- Supports a drone's arm tube from below, on the frame's lower plate. A separate cap closes over the tube from above.
- Datum: the tube's axis. The tube is 31.75 mm across with a 0.9 mm wall; the plate's upper face is 22 mm below the axis.
- The plate is 1.52 mm thick, with 3.4 mm holes 19 mm either side of the axis. M3 × 30 bolts come down through the cap on the same two lines and reach 8 mm below the axis.
- Each arm rests on two supports, 46 mm apart. At the inner one the tube has a 3.1 mm hole underneath, for locating it.
- Worst load, from 60 N of rotor lift: 336 N down at the inner support, 396 N up at the outer.
- Salt air. 400 a year.

The tube wall is thin, so the saddle must hold it over nearly half its girth without crushing it. I profile a 46 × 10 mm block from 6061-T6 bar, with a bore of the tube's own diameter. It stops 0.25 mm short of the axis, so that the bolts squeeze the tube before the halves can meet.

The upward 396 N puts 198 N on each bolt. Tightened to 0.4 N·m, an M3 bolt pulls about 670 N, so the tube stays gripped. Each bolt line is tapped from both faces: 10.5 mm from above for the clamp bolt and 8 mm from below for the plate's screw. The wall between thread and bore is 1.6 mm at its thinnest.

A reamed 3 mm hole through the middle takes a dowel into the tube, which stops the arm from turning. Only the inner support needs it, but drilling every piece alike means one part and one jig for all 400.

CAD program (CadQuery, mm):

```python
"""Clamp saddle, drawn upside down: the tube's axis is the x axis, and the face that sits on the plate is at z = +22."""

import cadquery as cq

PITCH = {2.5: 0.45, 3: 0.5, 4: 0.7, 6: 1}
ARM_D = 31.75
CLAMP_W = 46
CLAMP_T = 10
CLAMP_SPLIT = 0.5
CLAMP_BOLT = 19
PLATE_GAP = 44
INNER = PLATE_GAP / 2


def plain(at, along, d, depth, **more):
    return dict(at=at, along=along, d=d, depth=depth, **more)


def tapped(at, along, size, length):
    return plain(at, along, round(size - PITCH[size], 2), length + 3 * PITCH[size], tap=size, tap_depth=length)


def reamed(at, along, d, depth):
    return plain(at, along, d, depth)


def drill(part, holes):
    """Cuts a list of holes out of the part being built; threads stand at their major diameter."""
    for h in holes:
        start = cq.Plane(origin=h["at"], normal=h["along"])
        part = part.cut(cq.Workplane(start).circle(h["d"] / 2).extrude(h["depth"]))
        if "tap" in h:
            part = part.cut(cq.Workplane(start).circle(h["tap"] / 2).extrude(h["tap_depth"]))
    return part


UP = (0, 0, 1)
DOWN = (0, 0, -1)
SADDLE_HOLES = ([tapped((0, y, z), along, 3, length) for y in (-CLAMP_BOLT, CLAMP_BOLT) for z, along, length in ((INNER, DOWN, 8), (CLAMP_SPLIT / 2, UP, 10.5))]
                + [reamed((0, 0, INNER), DOWN, 3, INNER - ARM_D / 2 + 1)])

clamp = (
    cq.Workplane("YZ", origin=(0, 0, CLAMP_SPLIT / 2))
    .rect(CLAMP_W, INNER - CLAMP_SPLIT / 2, centered=(True, False))
    .extrude(CLAMP_T / 2, both=True)
    .edges("|X")
    .fillet(1)
    .cut(cq.Workplane("YZ").circle(ARM_D / 2).extrude(CLAMP_T, both=True))
)

result = drill(clamp, SADDLE_HOLES)
```
